Datum: centre of the rear face, z toward the inlet.

- Holds a fan's motor and guides its air; standard size 60 × 60 × 25 mm, M3 screws through on a 50 mm square, rear face flat against a sheet-metal flange.
- Impeller: 55.6 mm across, turning between z = 5 and 24 at up to 5,000 rpm. Tip clearance 0.5 to 1 mm at the narrowest place.
- Motor: a 10 mm tube from z = 0.5, with a 12 mm shoulder that rests at z = 5.5. Its 26 mm driver board starts at z = 6.3.
- Lead: four 1.1 mm wires side by side, 4.7 mm in all, leaving the board at (−9.5, 4) toward −x. The 10.7 × 12.8 mm plug is already on. A pull on the lead must not reach the solder joints.
- A 26 mm round label covers the middle of the rear face.
- Air at 35 °C and above; UL 94 V-0.
- 30,000 a year.

The waisted shape with its struts calls for moulding, in glass-filled V-0 PBT, which stays stiff in warm air. The throat is 57 mm across, 0.7 mm from the blade tips. It lies at z = 13 and widens toward both faces, so the two mould halves part there. Four diagonal slides form the waist between the flanges, leaving a webbed post round each screw.

The motor's tube is glued in a 10.1 mm bore, down to its shoulder on a 5.5 mm high socket. Four struts, 3.2 mm high, hold the seat. Three are about 2 mm wide, drafted down from 2.4 mm at the throat. The fourth is 7.2 mm, with a channel of 5.2 × 1.8 mm in its back, so the lead leaves without standing proud of the rear face. A groove across it sinks a cable tie, which takes the pull.

The plug can't pass the seat's window, so a 1.6 mm slit through the rim lets the wires in sideways. The sprue's scar sits under the label, in a sunk ring.

The part in FreeCAD (millimetres):

```python
"""Fan frame."""

import FreeCAD as App
import Part
from FreeCAD import Vector
from math import radians, sqrt, tan

FAN, FAN_L, FAN_PITCH, FAN_R = 60, 25, 50, 3.5
FAN_HOLE = 4.3
FAN_HOLE_END = 4.6
FLANGE_T, RIM, RECESS, BOSS_R, POST_D, FLAT_W = 4, 1.2, 2, 4.6, 6.6, 14
THROAT_R, THROAT_Z, INLET_R, OUTLET_R, RING_R, CONE_R = 28.5, 13, 30.5, 31.8, 29.9, 32.2
MARK_AT, MARK_D, MARK_H = (18.8, 27), 2.6, 0.3  # ejector marks in the corner recesses
DRAFT, ROOT_R = 1, 0.5
SEAT_D, SEAT_H, SEAT_WALL, SOCKET_D, SOCKET_H = 31, 3.2, 1.6, 13, 5.5
STRUT_W, STRUT_OFF = 2.4, 4
LEAD_STRUT_W = 7.6
CHANNEL_W = 5.2
CHANNEL_H = 1.8
CHANNEL_X = -7.5
SLIT_W, SLIT_AT = 1.6, (-9.5, 2)  # the lead, with its plug on, is laid in sideways
GATE_X, GATE_D, DIMPLE_D, DIMPLE_H = 10, 3.4, 5.4, 0.4  # the sprue is cut off flush, under the label
TIE_X = -22
TIE_W = 2.5
TIE_T = 1
TIE_SINK = 0.9
TUBE_D = 10
TUBE_GLUE = 0.1
TUBE_LEAD = 0.3

O, X, Z = Vector(0, 0, 0), Vector(1, 0, 0), Vector(0, 0, 1)


def lean(height):
    """What the moulds' draft takes over a height."""
    return height * tan(radians(DRAFT))


def polygon(points):
    """A flat face with the given corners."""
    return Part.Face(Part.makePolygon(points + points[:1]))


def turned(*points, seam=170):
    """A solid of revolution about z, from (radius, height) points."""
    # by default the seam lies in the wide strut, which leaves the faces between the struts whole
    profile = polygon([Vector(r, 0, z) for r, z in points])
    return profile.revolve(O, Z, 360).rotated(O, Z, seam)


def frame_waist():
    """The room between the fan's flanges, which four diagonal slides form."""
    front, far = FAN_L - FLANGE_T, FAN * 0.75
    waist = turned((CONE_R, FLANGE_T), (far, FLANGE_T - lean(far - CONE_R)), (far, front + lean(far - RING_R)), (RING_R, front), (RING_R, THROAT_Z))
    waist = waist.cut(Part.makeBox(FAN, FLAT_W, FAN_L, Vector(-FAN / 2, -FLAT_W / 2, 0)))
    waist = waist.cut(Part.makeBox(FLAT_W, FAN, FAN_L, Vector(-FLAT_W / 2, -FAN / 2, 0)))
    # corner posts, webbed to the ring
    post_r, web_l = POST_D / 2, POST_D + 2
    post_x = FAN_PITCH / sqrt(2)
    start, end = Vector(post_x, post_r, 0), Vector(post_x, -post_r, 0)
    arc = Part.Arc(start, Vector(post_x + post_r, 0, 0), end).toShape()
    sides = Part.makePolygon([
        end,
        Vector(post_x - web_l, -post_r - lean(web_l), 0),
        Vector(post_x - web_l, post_r + lean(web_l), 0),
        start,
    ])
    post = Part.Face(Part.Wire([arc] + sides.Edges)).extrude(Vector(0, 0, FAN_L))
    for angle in (45, 135, 225, 315):
        waist = waist.cut(post.rotated(O, Z, angle))
    return waist


def frame_mouth(*flare):
    """The room at one face of the frame: a flare (radius, depth) inside the rim, and the corner recesses."""
    depth = flare[-1][1]
    draft = depth * tan(radians(DRAFT * 0.6))
    wide = FAN / 2 - RIM
    narrow = wide - draft
    mouth = Part.makeWedge(-wide, 0, -wide, -narrow, -narrow, wide, depth, wide, narrow, narrow).rotated(O, X, 90)
    # the screws' bosses run into the corners
    at = FAN_PITCH / 2
    centre = Vector(at, at, 0)
    section = polygon([
        centre,
        Vector(at - BOSS_R, at, 0),
        Vector(at - BOSS_R - draft, at, depth),
        Vector(at, at, depth),
    ])
    boss = Part.makeBox(BOSS_R, BOSS_R, depth, centre).multiFuse([
        section.revolve(centre, Z, 90),
        section.extrude(Vector(0, BOSS_R, 0)),
        section.rotated(centre, Z, 90).extrude(Vector(BOSS_R, 0, 0)),
    ]).removeSplitter()
    for angle in (0, 90, 180, 270):
        mouth = mouth.cut(boss.rotated(O, Z, angle))
    return mouth.common(turned((0, 0), (FAN, 0), (FAN, RECESS), *flare, (0, depth)))


def frame_web():
    """The motor's seat and its four struts, carried up to the throat. The wide strut takes the lead."""
    web = turned((0, 0), (SEAT_D / 2, 0), (SEAT_D / 2 + lean(THROAT_Z), THROAT_Z), (0, THROAT_Z))
    for angle, width in ((0, STRUT_W), (90, STRUT_W), (180, LEAD_STRUT_W), (270, STRUT_W)):
        top, foot = width / 2, width / 2 - lean(THROAT_Z)
        strut = polygon([
            Vector(0, -STRUT_OFF - foot, 0),
            Vector(0, -STRUT_OFF + foot, 0),
            Vector(0, -STRUT_OFF + top, THROAT_Z),
            Vector(0, -STRUT_OFF - top, THROAT_Z),
        ]).extrude(Vector(FAN / 2, 0, 0))
        web = web.fuse(strut.rotated(O, Z, angle))
    return web.removeSplitter()


def lead_channel():
    """Along the back of the wide strut, with a groove across it for the tie; it opens a window in the seat's floor."""
    channel = Part.makeBox(FAN / 2, CHANNEL_W, CHANNEL_H, Vector(CHANNEL_X - FAN / 2, STRUT_OFF - CHANNEL_W / 2, 0))
    groove_w, groove_l = TIE_W + 0.5, LEAD_STRUT_W + 2 * TIE_T
    groove = Part.makeBox(groove_w, groove_l, TIE_SINK, Vector(TIE_X - groove_w / 2, STRUT_OFF - groove_l / 2, 0))
    return channel.fuse(groove)


def gate_dimple():
    """A ring sunk round a sprue's foot, which takes the burr of the cut."""
    return turned((GATE_D / 2, -DIMPLE_H), (DIMPLE_D / 2, -DIMPLE_H), (DIMPLE_D / 2, DIMPLE_H), (GATE_D / 2, DIMPLE_H))


inlet = frame_mouth((INLET_R, RECESS), (THROAT_R, FLANGE_T))
outlet = frame_mouth((OUTLET_R, RECESS), (THROAT_R, THROAT_Z)).cut(frame_web())
screw_hole = turned((0, 0), (FAN_HOLE_END / 2, 0), (FAN_HOLE / 2, THROAT_Z), (FAN_HOLE_END / 2, FAN_L), (0, FAN_L))
bore_z, dish = FAN_L - FLANGE_T, SEAT_D / 2 - SEAT_WALL
bore_r = THROAT_R + lean(bore_z - THROAT_Z)

frame = Part.makeBox(FAN, FAN, FAN_L, Vector(-FAN / 2, -FAN / 2, 0))
frame = frame.makeFillet(FAN_R, [e for e in frame.Edges if abs(e.tangentAt(e.FirstParameter).z) > 0.9])
frame = frame.cut(frame_waist())
frame = frame.cut(outlet)
frame = frame.cut(inlet.rotated(O, X, 180).translated(Vector(0, 0, FAN_L)))
frame = frame.cut(
    turned((0, SEAT_WALL), (dish, SEAT_WALL), (dish + lean(SEAT_H), SEAT_H), (THROAT_R - lean(THROAT_Z - SEAT_H), SEAT_H),
           (bore_r, bore_z), (bore_r, FAN_L), (0, FAN_L), seam=191)  # the seam lies in the slit
)
frame = frame.fuse(turned((0, 0), (SOCKET_D / 2 + lean(SOCKET_H), 0), (SOCKET_D / 2, SOCKET_H), (0, SOCKET_H)))
frame = frame.removeSplitter()
roots = [e for e in frame.Edges if abs(e.CenterOfMass.z - SEAT_WALL) < 0.01 and isinstance(e.Curve, Part.Circle)]
frame = frame.makeFillet(ROOT_R, roots)

tube_r = (TUBE_D + TUBE_GLUE) / 2
lead_r = tube_r + TUBE_LEAD
lead_h = lead_r / tan(radians(30))
frame = frame.cut(Part.makeCylinder(tube_r, SOCKET_H + 1, Vector(0, 0, -1)))
frame = frame.cut(Part.makeCone(0, lead_r, lead_h, Vector(0, 0, SOCKET_H - lead_h)))
frame = frame.cut(gate_dimple().translated(Vector(GATE_X, 0, 0)))
for a in (-1, 1):
    for b in (-1, 1):
        frame = frame.cut(screw_hole.translated(Vector(a * FAN_PITCH / 2, b * FAN_PITCH / 2, 0)))
        for x, y in (MARK_AT, MARK_AT[::-1]):
            frame = frame.cut(Part.makeCylinder(MARK_D / 2, MARK_H, Vector(a * x, b * y, FAN_L - RECESS - MARK_H)))
frame = frame.cut(lead_channel())
# from the window out through the seat's rim
slit = Part.makeBox(SEAT_D / 3, SLIT_W, SEAT_H, Vector(-SEAT_D / 3, -SLIT_W / 2, 0))
slit = slit.rotated(O, Z, 45).translated(Vector(*SLIT_AT, 0))
frame = frame.cut(slit)

result = frame.removeSplitter()
Part.show(result)
```
